A robot's swinging wrist is driven and located from one side. On the other side this piece supports it, and carries a shaft that brings the last axis's drive in along the same line.

Distances run outward from the wrist's middle plane.

- Housing wall: aluminium, 57 to 67, with an 80 mm bore and room for M5 threads on a 93 circle.
- Support bearing: 40 x 62 x 12, from 43 to 55, fixed in the wrist by its outer ring. It carries up to 1 kN and must be free to float by 0.5 mm.
- Shaft: 12 mm, in two 6901 bearings (12 x 24 x 6), with a 12 x 20 x 5 lip seal. A gear on it ends at 26; a pulley bears on the outer bearing at 70.
- No drive torque passes into the wall.
- It must come out from outside, without a puller.
- Greased inside. 200 a year.

Since the other side already locates the wrist, a second fixed bearing would strain both when the parts warm up. The journal is therefore 39.98 mm, on which the bearing's 40 mm ring slides. A shoulder at 55.5 leaves it 0.5 mm to float.

The nose runs in to 28, 2 mm short of the gear. That sets the shaft's bearings 36 mm apart between centres, which steadies the gear on its end. The 20 mm bore between them holds the seal at its outer end.

An 80 mm spigot centres the piece in the wall. The flange is 104 across and 4 thick. Six M5 screws are enough, as they only hold it in place. Two tapped M5 holes between them take jacking screws, which push against the wall and draw the long nose out.

Journal, spigot and bearing seats must share one axis, so it is turned from C45. It is then drilled, tapped and blackened.

The part in build123d (millimetres):

```python
"""Cross carrier."""

import math
from typing import NamedTuple
from build123d import *

UP = (0, 0, 1)
PITCH = {3: 0.5, 4: 0.7, 5: 0.8, 6: 1, 8: 1.25, 10: 1.5, 12: 1.75, 14: 1, 16: 2, 20: 1.5, 25: 1.5, 32: 1.5, 9.728: 0.907}
CLEAR = {3: 3.4, 4: 4.5, 5: 5.5, 6: 6.6, 8: 9, 10: 11, 12: 13.5, 16: 17.5}
LEAD = 0.5  # lead-in chamfer
REAM_STOCK, REAM_PILOT = 0.2, 1.5  # the drill before a reamer is so much smaller, and goes so much deeper
PLAY = 0.02
GRIP = 0.008  # off the radius of a bearing's seat


class Holes(NamedTuple):
    """Like holes: their mouths, the way out of them, and a counterbore (d, depth). kind: plain, blind, tap, tap through or ream."""
    at: list
    out: tuple
    d: float
    depth: float
    kind: str = "plain"
    sink: tuple = (0, 0)

    def tapped(self, size, depth, kind="tap"):
        """The threads that meet these holes in the next piece."""
        return Holes([Vector(p) - Vector(self.out) * self.depth for p in self.at], self.out, size, depth, kind)

    def moved(self, place):
        return self._replace(at=[(place * Pos(p)).position for p in self.at], out=tuple((place * Pos(self.out)).position - place.position))


def polar(r, degrees, z=0, x=0, y=0):
    return Vector(x + r * math.cos(math.radians(degrees)), y + r * math.sin(math.radians(degrees)), z)


def ring(r, count, z, start=0, x=0, y=0):
    return [polar(r, start + 360 * k / count, z, x, y) for k in range(count)]


def spot(frame, *point):
    return (frame * Pos(*point)).position


def way(frame, direction):
    return spot(frame, *direction) - frame.position


FORK_IN = 57
FORK_FLOOR = 67
CARRIER_R, CARRIER_SPIGOT, CARRIER_OUT, CARRIER_NOSE, CARRIER_BORE = 52, 40, 71, 18, 10
BEARING_R = 12
BEARING_W = 6
J6_INNER = 28
SUPPORT, SUPPORT_PLAY, SUPPORT_FLOAT = (20, 31, 12), 0.01, 0.5  # 6908: bore and outside radius, width; it slides on its journal, and floats
CARRIER_HOLES = [Holes(ring(46.5, count, CARRIER_OUT), UP, CLEAR[5], CARRIER_OUT - FORK_FLOOR) for count in (12, 6)]  # twelve for the carrier on the driven side, which takes the wrist's torque; six for this one
JACKING_THREADS = Holes(ring(46.5, 2, CARRIER_OUT, 30), UP, 5, CARRIER_OUT - FORK_FLOOR, "tap through")  # draw this carrier out
BODY_SIDE = 55


def outline(points, plane=Plane.XY):
    """A polygon as a sketch; a third number rounds that corner."""
    with BuildSketch(plane) as sketch:
        Polygon(*[tuple(p)[:2] for p in points], align=None)
        for p in points:
            if len(tuple(p)) > 2 and tuple(p)[2]:
                fillet(sketch.vertices().sort_by_distance((*p[:2], 0))[0], p[2])
    face = sketch.sketch.face()
    return face if face.normal_at().dot(plane.z_dir) > 0 else -face


def chamfered(profile):
    """A profile's corners; a third number chamfers that corner."""
    points = []
    for k, p in enumerate(profile):
        size = p[2] if len(p) > 2 else 0
        for q in (profile[k - 1], profile[(k + 1) % len(profile)]) if size else (p,):
            step = size / math.dist(p[:2], q[:2]) if size else 0
            points.append((p[0] + (q[0] - p[0]) * step, p[1] + (q[1] - p[1]) * step))
    return points


def turned(profile, place=Location(), mode=Mode.ADD):
    """Revolves a profile of (radius, height) about the Z of a place."""
    revolve(outline(chamfered(profile), Plane(place * Plane.XZ.location)), Axis(place.position, way(place, UP)), mode=mode)


def core_d(holes):
    return round((holes.d - PITCH[holes.d]) * 20) / 20


def drill(*patterns):
    """Cuts holes. A blind thread is drilled three pitches deeper, at its core size."""
    tools = []
    for h in patterns:
        sizes = [(h.d, h.depth)] + [h.sink] * bool(h.sink[0]) + ([(core_d(h), h.depth + 3 * PITCH[h.d])] if h.kind == "tap" else [(h.d - REAM_STOCK, h.depth + REAM_PILOT)] if h.kind == "ream" else [])
        steps = sorted(sizes, key=lambda size: size[1])
        for p in h.at:
            parts = [Solid.make_cylinder(d / 2, depth, Plane(p, z_dir=-Vector(h.out))) for d, depth in steps]
            tools.append(parts[0].fuse(*parts[1:]) if parts[1:] else parts[0])
    add(tools, mode=Mode.SUBTRACT)


def carrier_profile(inner, steps):
    """A flanged bearing carrier with a seat for a shaft bearing in each end."""
    outer, r = CARRIER_OUT - 1 - BEARING_W, BEARING_R - GRIP
    return [(r, inner, LEAD), *steps, (CARRIER_SPIGOT - PLAY, FORK_FLOOR), (CARRIER_R, FORK_FLOOR, LEAD), (CARRIER_R, CARRIER_OUT, LEAD), (r, CARRIER_OUT, LEAD), (r, outer), (CARRIER_BORE, outer), (CARRIER_BORE, inner + BEARING_W), (r, inner + BEARING_W)]


J6_CARRIER = carrier_profile(J6_INNER, [(CARRIER_NOSE, J6_INNER, LEAD), (CARRIER_NOSE, BODY_SIDE - SUPPORT[2]), (SUPPORT[0] - SUPPORT_PLAY, BODY_SIDE - SUPPORT[2], LEAD),
                                        (SUPPORT[0] - SUPPORT_PLAY, BODY_SIDE + SUPPORT_FLOAT), (SUPPORT[0] + 3, BODY_SIDE + SUPPORT_FLOAT), (SUPPORT[0] + 3, FORK_IN), (CARRIER_SPIGOT - PLAY, FORK_IN, LEAD)])

with BuildPart() as carrier:
    turned(J6_CARRIER)
    drill(CARRIER_HOLES[1], JACKING_THREADS)

result = carrier.part
```
